Datum: the middle of the outer face, z = 0, with z up into the robot. The floor is 15 mm below.

- Holds an infrared diode and a phototransistor that look for the floor, so that a cleaning robot stops at stairs.
- Light must not pass from one to the other inside.
- The two parts sit on a board of 24.6 × 7.4 × 1, 7 mm either side of the middle; its near face is at z = 12.
- Each looks through its own window: a pane from x = 0.8 to 10.2, 3.7 wide and 1 thick, with a prism on its back from x = 4 to 9.6, 3 wide, rising to z = 4.2. The other is turned half round.
- The robot's floor has an opening of 23 × 6, then a shoulder at z = 2.5 and a room of 25 × 7.8 above.
- Dust and damp outside; no load but handling.
- 90,000 a year.

Stray light is the main risk, so the holder is carbon-black ABS, matt inside. Injection moulding forms both light tunnels in one straight pull.

Each tunnel runs from x = 3.6 to 11.1 and is 5 mm wide. Between the tunnels stand two walls, 1.2 mm thick at the foot, with a cored space between them. The core keeps the plastic thin, and light would have to cross both walls. At the outer face a 1.4 mm bar parts the two panes, so the partition is unbroken from board to face.

The panes lie flush in 1 mm recesses with 0.1 mm of play. Smaller openings behind them take the prisms and leave ledges for glue.

Outside, a nose of 22.8 × 5.8 mm fills the floor's opening. The body steps out to 24.6 × 7.4 mm at z = 2.5, and that shoulder is sealed down with hot melt. The board closes the top at z = 12.

The part in CadQuery (millimetres):

```python
"""Cliff sensor holder."""

import cadquery as cq

RIB = 1.2
DRAFT = 1
FINE = 0.6
PLAY = 0.2
CLIFF_PRISM = (4, 9.6, 3)
CLIFF_PANE = (0.8, 10.2, 3.7, 1)  # from, to, width, thickness
CLIFF_BODY = (24.6, 7.4)
CLIFF_NOSE = (23, 6)
CLIFF_STEP = 2.5
CLIFF_H = 12


def plates(w, h, places=((0, 0),), r=0):
    sketch = cq.Sketch().push(list(places)).rect(w, h).reset()
    return sketch.vertices().fillet(r).reset() if r else sketch


def both(x0, x1, w, r=0):
    """The outline and its mirror image across the holder's middle, x = 0."""
    x = (x0 + x1) / 2
    return plates(x1 - x0, w, ((-x, 0), (x, 0)), r)


def prism(sketch, z0, z1, lean=DRAFT):
    """The sketch extruded from z0 to z1; its sides lean in by the draft on the way."""
    return cq.Workplane("XY", origin=(0, 0, z0)).placeSketch(sketch).extrude(z1 - z0, taper=lean)


def make_cliff_holder():
    """Two black tunnels, whose partition runs from the board to the outer face. Its shoulder is sealed into the chassis with hot melt."""
    (p0, p1, p_w), (x0, x1, pane_w, pane_t), floor = CLIFF_PRISM, CLIFF_PANE, CLIFF_STEP + RIB
    return (
        prism(plates(CLIFF_NOSE[0] - PLAY, CLIFF_NOSE[1] - PLAY, r=1.4), CLIFF_STEP, 0, FINE)
        .union(prism(plates(*CLIFF_BODY, r=1.7), CLIFF_STEP, CLIFF_H, -FINE))
        .cut(prism(both(p0 - 0.4, CLIFF_BODY[0] / 2 - RIB, 5, 0.6), floor, CLIFF_H, -FINE))
        .cut(prism(plates(2 * (p0 - 0.4 - RIB), 5, r=0.6), floor, CLIFF_H, -FINE))
        .cut(prism(both(p0 - 0.1, p1 + 0.1, p_w + 0.2), pane_t, floor))
        .cut(prism(both(x0 - 0.1, x1 + 0.1, pane_w + 0.2, 0.7), 0, pane_t))
    )


result = make_cliff_holder()
```
